- Closes the gap between the tip of a scroll pump's wrap and the opposite scroll's floor. Two per pump, 6,000 a year.
- It lies in a groove 2 mm wide and 3.6 deep. The groove follows half circles of radius 67, 75, 83, 91 and 99 mm, joined end to end, their centres alternately 4 mm either side of the shaft axis. It starts halfway along the first and stops at the end of the last.
- A round widening of the groove, 2.3 mm across, lies 9° before the end of the 83 mm arc.
- The opposite floor is 0.3 mm above the groove's edge and slides in a 4 mm radius circle at 1,725 rpm, dry.
- Under the seal lies a sponge strip 2 mm thick, which should work at 30% squeeze.
- Vacuum, air and water vapour; up to about 80 °C.

Dry sliding at 0.004 × 181 = 0.72 m/s, with no grease allowed, points to PTFE. I cut the seal from flat sheet already in its spiral shape, so that it lies in the groove without springing against the walls.

The height follows from the room: 3.6 + 0.3 = 3.9 mm from floor to floor, less 1.4 mm of squeezed sponge, leaves 2.5 mm. That is one sheet thickness and needs no machining. As the face wears, the sponge follows for up to 0.6 mm.

The width is 1.85 mm, so the seal can rise freely in its 2 mm groove. A round lug of 2.38 mm presses into the 2.3 mm widening and stops the seal from creeping along. The lug is near mid-length, so each half grows into its own 3.2 mm end gap. Plain PTFE would need 600 × 60 × 1e-4 = 3.6 mm at 80 °C, so the grade must be a filled one.

CAD program (build123d, mm):

```python
"""Long tip seal."""

import math
from build123d import *

PITCH = 16
FIRST_R = 11
KEYHOLE_D = 2.3
GROOVES = ((1.03, 5.2, 7.485), (7.5, 9.95, 11.99))
SEAL_W, SEAL_H, SEAL_LUG, SEAL_END_GAP = 1.85, 2.5, KEYHOLE_D + 0.08, 3.2


def polar(r, angle):
    return r * math.cos(math.radians(angle)), r * math.sin(math.radians(angle))


def spiral(t, aside=0):
    """The point t half turns along the fixed wrap, aside outward of its middle."""
    x, y = polar(FIRST_R + int(t) * PITCH / 2 + aside, 180 * t - 90)
    return x, y + (-1) ** int(t) * PITCH / 4


def raised(face, z0, z1, draft=0):
    """A face extruded from z0 to z1, narrowing by draft on the way."""
    with BuildPart() as body:
        extrude(face, abs(z1 - z0), taper=draft)
    return (body.part if body.part.center().Z * (z1 - z0) > 0 else body.part.mirror(Plane.XY)).translate((0, 0, z0))


def band(start, end, width):
    """A strip with round ends along the spiral."""
    knots = [start, *range(int(start) + 1, math.ceil(end)), end]
    with BuildSketch() as strip:
        with BuildLine():
            for side, run in ((width / 2, knots), (-width / 2, knots[::-1])):
                for a, b in zip(run, run[1:]):
                    flank = ThreePointArc(spiral(a, side), spiral((a + b) / 2, side), spiral(b, side))
                TangentArc(flank @ 1, spiral(b, -side), tangent=flank % 1)
        make_face()
    return strip.face()


def keyed_band(start, key, end, width, head):
    """A band with a round lug at key."""
    with BuildSketch() as strip:
        add(band(start, end, width))
        with Locations(spiral(key)):
            Circle(head / 2)
    return strip.face()


def seal_run(start, key, end):
    gaps = [SEAL_END_GAP / (math.pi * (FIRST_R + int(t) * PITCH / 2)) for t in (start, end)]
    return start + gaps[0], key, end - gaps[1]


def tip_seal(*groove):
    """Its lug locks in the keyhole at mid-length; each half floats, and grows 2.5 into its own end gap at 80 degrees."""
    return raised(keyed_band(*seal_run(*groove), SEAL_W, SEAL_LUG), 0, SEAL_H)


result = tip_seal(*GROOVES[1])
```
